- Thumb latch that locks a drawer-like box into a robot; 100,000 a year. A tug on the box must not release it.
- Datum: the spring's seat and axis in the box; y toward the robot.
- Spring: 6 mm across, 22.3 long at rest, pushes up with about 2 N.
- Stops: a fixed rib at height 24.3 limits the rise; two guide channels end at 18.8. Stroke 3.5.
- Channels: 6.6 long about the axis, between x ±11.7 and ±16.5, open from the seat to 18.8.
- Catch in the robot: a level rib, underside at height 28.3, its front face at y 0.4.
- The robot's rear wall hangs down to height 29 over the box's way out, its inner face 18.6 behind the axis.
- Above the latch a slot, 29 wide, y 0 to 11.5.
- Button window in the box's rear wall (radius 173.5, 20.5 behind the axis): 34 wide, from height 8 up.
- Worst pull: the robot lifted by the box, 37 N.
- Dust and splashes.

If the latch swung, a pull could turn it open. So it slides straight down, across the direction of the pull. Moulded acetal runs in its channels without grease, even when wet.

The hook is 28 mm wide and rises to 30.5, so it overlaps the rib by 2.2 mm; the 3.5 mm stroke frees it with 1.3 mm to spare. The robot's rear wall would catch it too, by 30.5 − 29 = 1.5 mm, so the thumb stays down for the first 19 mm of the way out. Its holding face is practically upright. A slot takes 3 mm of its width, so at 37 N the contact sees 37 / (25 × 2.2) = 0.7 MPa. The side toward the robot is a ramp of about 38°, so the box snaps home by itself.

Two legs, 2.6 × 6.4 mm and 18 mm long, guide it with 0.1 mm on each side in y. At least 14.8 mm of their length is in the channels, so that a thumb at one corner doesn't jam it. In the 28.6 mm hollow a thumb 18 mm wide gets 5 mm off the middle, and it presses up to 19 mm behind the legs' axis. Straight down, both levers count: a jam would take a friction coefficient of 14.8 / (2 × (5 + 19)) = 0.31, and acetal on plastic has about 0.2 to 0.3. That is little to spare, and a fingertip 12 mm wide, 8 mm off the middle, needs only 14.8 / (2 × (8 + 19)) = 0.27 and may stick. So the first mouldings must be tried at the corners, dry and wet. A short peg centres the spring.

The button follows the wall's curve, 33 mm wide, with a sloped hollow for the thumb. Behind that it is a shell of about 2 mm, and the hook is cored, to avoid sink marks. The two cores from below would alone leave a solid block between them, 7 mm wide and 5 mm deep. They can't start nearer the middle, as they would open into the face that the spring presses on. So the hook has a slot from above instead, 3 mm wide in its middle and down to height 24.3, which leaves a web of (7 − 3) / 2 = 2 mm beside each core.

CAD program (FreeCAD, mm):

```python
"""Latch, drawn in the robot's coordinates: the spring's seat, the brief's datum, lies at (0, -153, 40)."""

import FreeCAD as App
import Part
from FreeCAD import Vector
from math import radians, tan

THIN = 2.0
DRAFT = 1.0
RIB_DRAFT = 0.6
BIN_R = 173.5
BIN_TOP_Z = 65.5
COVER_Z = BIN_TOP_Z + THIN
NOTCH_Y = -141
BUTTON_X, BUTTON_Z, LATCH_TOP_Z, THUMB_X, THUMB_Y, THUMB_Z = 16.5, 52, 64.3, 14.3, (-171.7, -160.7), 55.5
LATCH_Y = -153
LATCH_LEG = (2.6, 6.4)
LATCH_LEG_Z = 44
CATCH_X = 14
CATCH_Y = (-152.5, -146)
CATCH_Z = 70.5


def lean(height, angle=RIB_DRAFT):
    return height * tan(radians(angle))


def about(size, middle=0):
    return middle - size / 2, middle + size / 2


def block(xs, ys, zs, taper=RIB_DRAFT):
    """A rectangle, true to size at the first z and drafted toward the second."""
    inset = lean(abs(zs[1] - zs[0]), taper)
    (low, a), (high, b) = sorted([(zs[0], 0), (zs[1], inset)])
    # a wedge tapers along its y, so it is drawn lying down and then stood up
    wedge = Part.makeWedge(xs[0] + a, low, -ys[1] + a, -ys[1] + b, xs[0] + b,
                           xs[1] - a, high, -ys[0] - a, -ys[0] - b, xs[1] - b)
    return wedge.rotated(Vector(0, 0, 0), Vector(1, 0, 0), 90)


def pair(xs, ys, zs, taper=RIB_DRAFT):
    """Two blocks, one on each side of x = 0."""
    return [block(xs, ys, zs, taper), block((-xs[1], -xs[0]), ys, zs, taper)]


def across(profile, xs):
    """Extrudes a profile of (y, z) from one x to another."""
    points = [Vector(xs[0], y, z) for y, z in profile]
    face = Part.Face(Part.makePolygon(points + points[:1]))
    return face.extrude(Vector(xs[1] - xs[0], 0, 0))


LATCH_LEG_X = (BUTTON_X - 0.2 - LATCH_LEG[0], BUTTON_X - 0.2)


def thumb_room():
    """The hollow in the button, on whose slope the thumb presses."""
    room = across([(-BIN_R - 2, THUMB_Z), (THUMB_Y[0], THUMB_Z), (THUMB_Y[1], LATCH_TOP_Z), (-BIN_R - 2, LATCH_TOP_Z)], about(2 * THUMB_X + 2))
    return room.common(block(about(2 * THUMB_X), (-200, 0), (LATCH_TOP_Z, THUMB_Z)))


def make_latch():
    """It slides straight down, so that a pull on the box can't release it."""
    under = LATCH_TOP_Z - THIN
    height = LATCH_TOP_Z - BUTTON_Z
    latch = Part.makeCone(BIN_R - 0.1 - lean(height), BIN_R - 0.1, height, Vector(0, 0, BUTTON_Z))
    latch = latch.common(block(about(2 * BUTTON_X), (CATCH_Y[1] - 40, CATCH_Y[1]), (LATCH_TOP_Z, BUTTON_Z)))
    latch = latch.cut(thumb_room())
    latch = latch.cut(across([(THUMB_Y[0] + 0.6, BUTTON_Z), (THUMB_Y[0] + 0.7, THUMB_Z - THIN), (THUMB_Y[1] + 0.7, under), (NOTCH_Y, under), (NOTCH_Y, BUTTON_Z)], about(2 * BUTTON_X + 2)))
    legs = pair(LATCH_LEG_X, about(LATCH_LEG[1], LATCH_Y), (under, LATCH_LEG_Z))

    # its ramp faces the robot
    hook = across([(CATCH_Y[0], LATCH_TOP_Z), (CATCH_Y[0] + 0.1, CATCH_Z), (CATCH_Y[0] + 1.2, CATCH_Z), (CATCH_Y[1] - 1.5, COVER_Z), (CATCH_Y[1] - 1.4, LATCH_TOP_Z)], about(2 * CATCH_X + 2))
    hook = hook.common(block(about(2 * CATCH_X), (-160, -140), (LATCH_TOP_Z, CATCH_Z + 1)))
    hook = hook.cut(block(about(3), (-160, -140), (CATCH_Z, LATCH_TOP_Z)))  # a slot between the cores, which must stay clear of the spring's face
    latch = latch.multiFuse([*legs, hook]).removeSplitter()

    for core in pair((3.5, CATCH_X - 1.6), (CATCH_Y[0] + 1.6, CATCH_Y[1] - 3), (under, COVER_Z - 0.5), DRAFT):
        latch = latch.cut(core)
    post = Part.makeCone(3.6 / 2, 3.6 / 2 - lean(2.5, 5), 2.5, Vector(0, LATCH_Y, under), Vector(0, 0, -1))
    return latch.fuse(post).removeSplitter()


result = make_latch()
Part.show(result)
```
